Two thin shells, upper and lower, close round a drone's body. At the nose and at the tail something inside must join them, so that the upper one can be taken off again from outside with one screw at each place.

Take the crease, where the two outer faces would meet, as datum. From there the upper wall rises leaning 6° inwards, and the lower wall descends leaning 8° inwards. Both are 2 mm thick. The piece stays with the upper shell. An M3 × 6 screw comes through the lower wall, 8 mm below the crease, into a brass insert 4 mm across and 4 mm long, which this piece holds. A hand tugging at the shell may put 50 N on it. There is 15 mm of free depth behind the walls, and rain may get in. The drone needs two, so 200 a year.

The two walls turn by 6 + 8 = 14° at the crease, so the tab is a shallow angle bent by that much. Each leg is 15 mm long, 2.5 mm thick and 40 mm wide. The upper leg is bonded inside the upper shell: 50 N along the wall, over 40 × 15 mm, is under 0.1 MPa in the glue. A tug across the wall peels harder, because it acts at the screw, about 15 mm from the middle of the glue: 50 × 15 / (40 × 15² / 6) = 0.5 MPa, and with the even share about 0.6 MPa at the glue's edge. Epoxy on roughened faces still bears that.

The lower leg hangs free. Its tip is bevelled, 2 mm long and 1 mm deep, so it leads the lower shell into line as the halves close. A 9 mm boss stands 5.5 mm in from the wall, with a 4 mm hole right through for the insert. The screw passes the 2 mm wall and fills the insert's 4 mm.

At 200 a year a mould would not pay. I have it laser-sintered in PA12, which is tough and does not rust.

The part in CadQuery (millimetres):

```python
"""End tab. The origin is where the screw's axis meets the lower wall's outer face, 8 below the crease; y runs up that wall and z points outward."""

from math import cos, radians, sin, tan
import cadquery as cq

WALL = 2
TAB = (40, 15, 2.5)
TAB_SCREW = 8
TAB_BOSS = (9, 5.5)
INSERT = (4, 4)
UPPER_LEANS, LOWER_LEANS = (9, 6, 6), (-20, -9, -8)  # side, corner and end walls


def polar(r, angle, z=0):
    return cq.Vector(r * cos(radians(angle)), r * sin(radians(angle)), z)


bend = UPPER_LEANS[2] - LOWER_LEANS[2]

(length, leg, thick), half = TAB, tan(radians(bend / 2))
corner, up, inward = cq.Vector(TAB_SCREW - WALL * half, -WALL), polar(1, -bend), polar(thick, -90 - bend)
section = [
    corner + cq.Vector(-leg, -1),
    corner + cq.Vector(2 - leg, 0),
    corner,
    corner + up * leg,
    corner + up * leg + inward,
    corner - cq.Vector(thick * half, thick),
    corner - cq.Vector(leg, thick),
]
boss = cq.Workplane("XY", origin=(0, 0, -WALL)).circle(TAB_BOSS[0] / 2).extrude(-TAB_BOSS[1])
tab = (
    cq.Workplane("YZ")
    .polyline([(p.x, p.y) for p in section])
    .close()
    .extrude(length / 2, both=True)
    .union(boss)
    .copyWorkplane(cq.Workplane("XY"))
    .circle(INSERT[0] / 2)
    .cutThruAll()
)

result = tab
```
